Inside a steam trap's piston, a small pilot valve sits on a moving peg. The part wanted here keeps the pilot on the peg and steadies the peg in the piston.

Heights are from the shoulder at the peg's foot.

- Peg: 17.9 mm across, 13 mm high, with a 4 mm cross hole at 5.5 mm for a 26 mm long spring pin. The shoulder is 25 mm across.
- Pilot: head 10 mm across and 3 mm high, flush with the peg's top; 6 mm shank pointing up. It needs 0.2 to 0.5 mm of end play and at least 0.2 mm sideways.
- Piston bore: 30 mm. The peg slides up to 4 mm in it.
- Water on its way to a 3.2 mm drain must pass between this part and the bore, through at least 30 mm².
- The valve above comes down to 19.5 mm.
- Pull on the pilot: up to 13 N.
- Water at 185 °C; 1,000 a year.

Guiding and letting water by are both done by a hexagon in a round bore. Bar of 28 mm across flats has its corners turned down to 29.5 mm, so they run in the piston with 0.25 mm of room. The flats and this clearance leave about 50 mm² for the water.

A bore of 18 mm, 13.3 mm deep, fits over the peg and gives the pilot's head 0.3 mm of end play. The 6.5 mm hole in the roof leaves its shank 0.25 mm all round. At 17 mm of height the roof is 3.7 mm thick and stays 2.5 mm below the valve.

The 4 mm pin hole runs from flat to flat. The 26 mm pin is shorter than the 28 mm there, so its ends cannot scratch the piston.

With only 13 N to carry, free-cutting 303 stainless without hardening is enough.

The model, in FreeCAD:

```python
"""Connector cap."""

import math

import FreeCAD as App
import Part
from FreeCAD import Vector

PISTON_BORE = 30
PEG_H = 13
CAP_AF, CAP_D, CAP_H, CAP_BORE, CAP_HOLE = 28, PISTON_BORE - 0.5, 17, 18, 6.5  # its corners run in the piston, its flats let the water by
CAP_DEPTH = PEG_H + 0.3  # the pilot floats under the cap, and finds its seat
CAP_PIN_D = 4
CAP_PIN_Z = 5.5


def turned(*points):
    """A half section (r, z), revolved about z."""
    outline = [Vector(0, r, z) for r, z in points]
    face = Part.Face(Part.makePolygon(outline + outline[:1]))
    return face.revolve(Vector(0, 0, 0), Vector(0, 0, 1), 360)


def hex_chamfer(af, corners):
    """Inner radius, outer radius and depth of the 20 degree chamfer on a hexagon's end."""
    inner, outer = af / 2 - 0.5, corners / 2
    return inner, outer, (outer - inner) * math.tan(math.radians(20))


def hexagon(af, height, corners):
    """A hexagon on z = 0, chamfered at both ends; its corners are turned down to a diameter."""
    inner, outer, drop = hex_chamfer(af, corners)
    radius = af / 2 / math.cos(math.radians(30))
    points = [
        Vector(radius * math.cos(math.radians(60 * i)), radius * math.sin(math.radians(60 * i)), 0)
        for i in range(6)
    ]
    prism = Part.Face(Part.makePolygon(points + points[:1])).extrude(Vector(0, 0, height))
    return prism.common(
        turned((0, 0), (inner, 0), (outer, drop), (outer, height - drop), (inner, height), (0, height))
    )


pin_hole = Part.makeCylinder(CAP_PIN_D / 2, CAP_D, Vector(0, -CAP_D / 2, CAP_PIN_Z), Vector(0, 1, 0))

result = (
    hexagon(CAP_AF, CAP_H, CAP_D)
    .cut(Part.makeCylinder(CAP_BORE / 2, CAP_DEPTH))
    .cut(Part.makeCylinder(CAP_HOLE / 2, CAP_H))
    .cut(pin_hole)
    .removeSplitter()
)
Part.show(result)
```
